A quadcopter lands on two skids. On each side this piece joins the skid's leg to the body's lower plate, a 1.6 mm board that must not be overloaded at one spot.

Datum: the plate's underside is z = 0, x outward from the body's centre line, y lengthwise.
- Available screw places in the plate, all M2.5: (30, ±9), (24.1, ±37.9) and (37.3, ±33.5). At the last pair the screws run on into posts below.
- Keep clear of 10 mm disc springs at (16.6, ±41.6).
- Skid axis: x = 67.5, z = -67.4.
- The leg is a flat plate leaning 16 degrees, top inward. Its inner face lies 4.4 mm outside the skid's axis. It has four M2.5 screws at y = ±9, 53 and 60 mm up the leg from that axis.
- Hard landing: 180 N upward at the skid.
- There is no room for nuts behind the leg.
- 4,000 a year.

One bend in 3 mm aluminium gives both faces, and laser cutting needs no tool at 4,000 a year. 5052-H32 bends well at the 4 mm inside radius.

The tongue that runs down the leg is 26 mm wide. It is weakest where it leaves the foot: 180 N x 23 mm = 4,140 N mm over 40 mm³, or 104 MPa, against a yield of about 190.

The foot spreads to about 82 mm along the plate, so that all six screws share the landing and the board is not bent at two of them. Its inner corners are rounded and pass the disc springs by 0.4 mm.

Eight holes are tapped M2.5 in the sheet itself: four for the leg, two at (30, ±9) and two at the inner corners. That does away with nuts. The upper two for the leg begin 2.3 mm from the bend, less than twice the sheet's thickness, and would be pulled out of shape if they were cut in the flat, so the leg's four are drilled and tapped after bending. The two holes at the posts are plain, 2.7 mm, so that the screws clamp the bracket between plate and post.

The model, in CadQuery:

```python
"""Leg bracket."""

import math
import cadquery as cq

WHEELBASE = 350
ARM_ANGLE = 37.5  # an open arm, from the x axis
ARM_LENGTH = 135  # pivot to motor
ARM_Z = 92
MOTOR_XY = WHEELBASE / 2 * math.cos(math.radians(45))
ARM_COS, ARM_SIN = math.cos(math.radians(ARM_ANGLE)), math.sin(math.radians(ARM_ANGLE))
PIVOT_X, PIVOT_Y = MOTOR_XY - ARM_LENGTH * ARM_COS, MOTOR_XY - ARM_LENGTH * ARM_SIN
PLATE_T = 1.6
PLATE_GAP = 22
SCREW_D = 2.5
SCREW_HOLE = 2.7
SKID_BARREL_L = 8
TRAY_POST_AT = (37.3, 33.5)
BRACKET_T = 3  # the leg bracket lies between the lower plate and the tray posts
LOWER_Z = ARM_Z - PLATE_GAP / 2 - PLATE_T
STOP_R = 8.3
STOP_ANGLE = -64
SKID_X = 67.5
SLEEVE_D = 24
SKID_Z = SLEEVE_D / 2
LEG_LEAN = 16
LEG_TOP_Y, LEG_TOP_ZS = 9, (60, 53)
LUG_DRAW = 0.8  # the clamp between skid and leg is moulded this much wider than the barrel in it
LUG_T = SKID_BARREL_L + LUG_DRAW
BRACKET_L, BRACKET_BEND_R = 26, 4
BRACKET_TIP_Z, BRACKET_TIP_R = 49, 2  # on the leg
BRACKET_FOOT = [(43, BRACKET_L / 2, 3), (42.3, 38.2, 4), (21.2, 41.2, 2.8), (21.2, 35, 4), (26, 28, 8)]  # the rear half
BRACKET_SCREW_AT = (30, 9)  # a driver reaches them through the upper plate's side windows


def on_arm(u, v, sx=1, sy=1):
    """Plan place of a point on an open arm."""
    return sx * (PIVOT_X + u * ARM_COS - v * ARM_SIN), sy * (PIVOT_Y + u * ARM_SIN + v * ARM_COS)


def on_leg(out, up):
    """x and z of a point on the right leg."""
    lean = math.radians(LEG_LEAN)
    return SKID_X + out * math.cos(lean) - up * math.sin(lean), SKID_Z + out * math.sin(lean) + up * math.cos(lean)


def flipped(points, sx=1, sy=1):
    return [(sx * x, sy * y, *rest) for x, y, *rest in points]


def with_front(half):
    """A half at +y, closed by its mirror image."""
    return half + [p for p in flipped(half, sy=-1)[::-1] if p[1]]


def rounded(corners):
    """A polygon from corners (x, y, radius)."""
    points = [c[:2] for c in corners]
    sketch = cq.Sketch().polygon(points + points[:1])
    for x, y, radius in corners:
        if radius:
            sketch.reset().vertices(cq.selectors.NearestToPointSelector((x, y, 0))).fillet(radius)
    return sketch.reset()


def polar(radius, angle):
    return radius * math.cos(math.radians(angle)), radius * math.sin(math.radians(angle))


STOP_AT = on_arm(*polar(STOP_R, STOP_ANGLE))
LEG_TOP_HOLES = [(y, z) for z in LEG_TOP_ZS for y in (LEG_TOP_Y, -LEG_TOP_Y)]
BRACKET_BEND = 90 - LEG_LEAN
BRACKET_CORNER_X = on_leg(LUG_T / 2, 0)[0] - (LOWER_Z - on_leg(LUG_T / 2, 0)[1]) * math.tan(math.radians(LEG_LEAN))
BRACKET_SETBACK = (BRACKET_BEND_R + BRACKET_T) * math.tan(math.radians(BRACKET_BEND / 2))
BRACKET_BEND_X = BRACKET_CORNER_X - BRACKET_SETBACK


def bracket_outline(tip):
    """The foot, with its tongue laid flat as far as x = tip."""
    return rounded(with_front([(tip, BRACKET_L / 2, 0), *BRACKET_FOOT]))


def on_bend(radius, turn):
    """x and z on the bend, turned down from the foot."""
    x, z = polar(radius, 90 - turn)
    return BRACKET_BEND_X + x, z - BRACKET_T - BRACKET_BEND_R


def on_flange(up, depth=0):
    """x and z on the bracket of a point on the leg's inner face, or at a depth behind it."""
    x, z = on_leg(LUG_T / 2 - depth, up)
    return x, z - LOWER_Z


foot = cq.Workplane("XY").placeSketch(bracket_outline(BRACKET_BEND_X)).extrude(-BRACKET_T)

outer_r = BRACKET_BEND_R + BRACKET_T
flange = (
    cq.Workplane("XZ")
    .moveTo(*on_bend(outer_r, 0))
    .threePointArc(on_bend(outer_r, BRACKET_BEND / 2), on_bend(outer_r, BRACKET_BEND))
    .lineTo(*on_flange(BRACKET_TIP_Z))
    .lineTo(*on_flange(BRACKET_TIP_Z, BRACKET_T))
    .lineTo(*on_bend(BRACKET_BEND_R, BRACKET_BEND))
    .threePointArc(on_bend(BRACKET_BEND_R, BRACKET_BEND / 2), on_bend(BRACKET_BEND_R, 0))
    .close()
    .extrude(BRACKET_L / 2, both=True)
    .faces("<Z")
    .edges("not |Y")
    .fillet(BRACKET_TIP_R)
)

# y and height along the leg's inner face
leg_x, leg_z = on_flange(0)
leg_face = cq.Plane(origin=(leg_x, 0, leg_z), xDir=(0, 1, 0), normal=(*polar(1, LEG_LEAN)[:1], 0, polar(1, LEG_LEAN)[1]))

bracket = (
    foot.union(flange)
    .copyWorkplane(cq.Workplane("XY"))
    .pushPoints(with_front([TRAY_POST_AT]))
    .hole(SCREW_HOLE)
    .copyWorkplane(cq.Workplane("XY"))
    .pushPoints(with_front([BRACKET_SCREW_AT, STOP_AT]))
    .hole(SCREW_D, BRACKET_T + 0.5)
    .copyWorkplane(cq.Workplane(leg_face))
    .pushPoints(LEG_TOP_HOLES)
    .hole(SCREW_D, BRACKET_T + 0.5)
)

result = bracket
```
